The elbow of a small robot turns between two cheeks of the upper arm. A reducer holds one side; this part supports the other and lets the cables through.

Datum: the seat in the cheek, z outward, angles seen from outside.
- Cheek: 66 H7 hole from z −6 to 0; above it a recess 90.4 mm wide and 11 mm deep. Six M3 threads on an 84 mm circle at 45° and every 60°; a 3 mm diamond pin at 180°, which bears only across the circle.
- A cover's gasket lies across the recess at z 11. Three M3 cover screws enter this part on the same circle at 0°, 90° and 150°.
- Bearing 50 × 65 × 7 in the elbow, z −20 to −13. The reducer alone locates the elbow sideways.
- A steel sleeve for the seal's lip, 54.92 mm bore and 6.2 mm long, ends at z −6.
- Cable bundle: 18 mm, moving; in the hub it runs up to 9.6 mm off the axis.
- Radial load 500 N, 75 rpm, coolant outside.
- 1,500 a year.

Bearing, sleeve and cheek must share one axis, so I turn this hub from 6061-T6 bar with all its seats in one chucking, then drill and anodise it.

- **Bearing seat:** 49.98 mm, a sliding fit. The shoulder stands at z −12.6, 0.4 mm short of the inner ring, so the bearing can't fight the reducer.
- **Sleeve land:** 55 mm. The lip would wear aluminium; the pressed-on steel sleeve takes it.
- **Pilot:** 65.97 mm in the 66 mm hole. A groove 2 mm wide and 1.15 mm deep takes a 1.5 mm O-ring, squeezed by (1.5 − 1.15)/1.5 = 23%.
- **Flange:** 90 mm across and 11 mm thick, flush with the cover's seat. It is loose in its recess, so only the pilot centres it.
- **Bore:** 40 mm, which leaves a 5 mm wall under the bearing. The bundle runs off the axis, so its nearest gap is only 20 − 9 − 9.6 = 1.4 mm, and it may touch the bore as it moves. The mouths are chamfered to spare the cores.

The model, in build123d:

```python
"""Support hub 3."""

import math
from build123d import *

class Sizes:
    def __init__(self, **sizes):
        vars(self).update(sizes)


UP = (0, 0, 1)
LEAD = 0.5
FIT = 0.03
RACE_PLAY = 0.02
RACE_FLOAT = 0.4
CLEAR = {2.5: 2.9, 3: 3.4, 4: 4.5, 5: 5.5, 10: 11}


def shaft_end(d, proud, race, wide):
    """One end of a reducer's input shaft: how far it stands out, and its ball bearing's diameter and width."""
    return Sizes(d=d, proud=proud, race=race, wide=wide)


SIZE_20 = Sizes(name="Reducer 20", series="light high-torque hollow unit 20", ratio=80, torque=(44, 96), teeth=50.8, ring=90, ring_t=11, step=24, back=3.5, cover=70, lid=2.5, pcd=84, m=3, out=70, out_pcd=52, out_n=8, out_m=4,
                thread=9.5, bore=21, front=shaft_end(30, 5, 42, 7), rear=shaft_end(30, 8, 42, 7), in_pcd=25.5, in_n=6, in_m=3, tube=False, grams=1100)  # 51.5 long


def fork(unit, seat, gap, half, wall, bearing, seal, neck, opening, hub_bore, hub_start, heads, ring_screw, out_screw, stub=False):
    """A joint between two cheeks, by distances from the middle plane: covers' seat, cheeks' inside, inner link's side. heads are the angles of the cover screws that go into ring and hub; they and hub_start are seen from the reducer's side, and flipped() mirrors them for the hub.
    Bearing and seal lie in the inner link, round the hub; where that has no room they lie in the hub, round a stub."""
    ring_y, race_y = seat - unit.ring_t, half if stub else half - seal - 0.5
    return Sizes(unit=unit, seat=seat, gap=gap, half=half, ring_y=ring_y, out_y=ring_y - unit.step, screw_y=ring_y - unit.step - wall, bearing=bearing, seal=seal, race_y=race_y, foot_y=race_y - bearing[2],
                 opening=opening, neck=neck, land=bearing[0] + (0 if stub else 5), hub_bore=hub_bore, hub_start=hub_start, heads=heads, ring_screw=ring_screw, out_screw=out_screw, stub=stub)


FORK_3 = fork(SIZE_20, 66, 49, 47.5, 6, (50, 65, 7), 5, 66, 61, 40, 15, (30, 90, 180), 16, 14)
O_GROOVE = (2, 1.15)
THIN_RACE_GRIP = 0.01  # not used in this hub: the light fit (K6) of a thin bearing that lies in a hub's bore


def circle(d, n, start=0, centre=(0, 0)):
    return polar(d, [start + 360 * k / n for k in range(n)], centre)


def polar(d, angles, centre=(0, 0)):
    return [(centre[0] + d / 2 * math.cos(math.radians(a)), centre[1] + d / 2 * math.sin(math.radians(a))) for a in angles]


def at_z(z, points):
    return [(a, b, z) for a, b in points]


def facing(points, way):
    return [Plane(p, z_dir=way).location for p in points]


def turned(profile):
    """A round body about z from its profile (diameter, z)."""
    with BuildPart() as body:
        with BuildSketch(Plane.XZ):
            Polygon(*[(d / 2, z) for d, z in profile], align=None)
        revolve(axis=Axis.Z)
    return body.part


def rounds(points, way, *steps, mode=Mode.SUBTRACT):
    """Stepped round stock or holes at these points; steps are (diameter, height along way)."""
    tool = turned([(0, steps[0][1]), *steps, (0, steps[-1][1])] if steps[-1][0] else [(0, steps[0][1]), *steps])
    with Locations(*facing(points, way)):
        add(tool, mode=mode)


def pegs(points, way, d, low, high, mode=Mode.SUBTRACT):
    rounds(points, way, (d, high), (d, low), mode=mode)


def drilled(points, way, d, depth):
    pegs(points, way, d, -depth, 0)


def hub_points(j, centre=(0, 0)):
    return circle(j.unit.pcd, 6, j.hub_start, centre)


def head_points(j, centre=(0, 0)):
    return polar(j.unit.pcd, j.heads, centre)


def dowel_point(pcd, centre=(0, 0)):
    return polar(pcd, [0], centre)


def flipped(points):
    return [(-a, b) for a, b in points]


def hub_shape(j):
    """Pilot with O-ring groove, and flange. Before them stand the bearing's seat (g6) and the wear sleeve's land; round a stub, seal and bearing lie in the bore (K6)."""
    wall, top, neck = j.gap - j.ring_y, j.unit.ring_t, j.neck - FIT
    outside = [(neck - 1, wall), (neck, wall + LEAD), (neck, 0), (j.unit.ring, 0), (j.unit.ring, top - LEAD), (j.unit.ring - 1, top)]
    if j.stub:
        seat, shoulder = j.bearing[1] - THIN_RACE_GRIP, wall + j.seal + 0.5 + j.bearing[2]
        bore = [(seat + 1, wall), (seat, wall + LEAD), (seat, shoulder), (j.hub_bore, shoulder), (j.hub_bore, top - LEAD), (j.hub_bore + 1, top)]
    else:
        foot, race, seat = j.foot_y - j.ring_y, j.race_y + RACE_FLOAT - j.ring_y, j.bearing[0] - RACE_PLAY
        outside = [(seat - 1, foot), (seat, foot + LEAD), (seat, race), (j.land - 0.6, race), (j.land, race + 0.3), (j.land, wall), *outside]
        bore = [(j.hub_bore + 2, foot), (j.hub_bore, foot + 1), (j.hub_bore, top - 3), (j.hub_bore + 6, top)]
    return Sizes(outside=outside, bore=bore, groove=(j.neck, -1 - O_GROOVE[0]))


def round_piece(shape):
    add(turned(shape.outside + shape.bore[::-1]))
    if shape.groove:
        d, z = shape.groove
        add(turned([(d + 1, z), (d + 1, z + O_GROOVE[0]), (d - 2 * O_GROOVE[1], z + O_GROOVE[0]), (d - 2 * O_GROOVE[1], z)]), mode=Mode.SUBTRACT)


j = FORK_3

with BuildPart() as hub:
    round_piece(hub_shape(j))
    drilled(at_z(j.unit.ring_t, flipped(hub_points(j))), UP, CLEAR[j.unit.m], j.unit.ring_t)
    drilled(at_z(j.unit.ring_t, flipped(head_points(j))), UP, j.unit.m, j.unit.ring_t)  # tapped through, for the cover
    drilled(at_z(j.unit.ring_t, flipped(dowel_point(j.unit.pcd))), UP, j.unit.m, j.unit.ring_t)  # reamed

result = hub.part
```
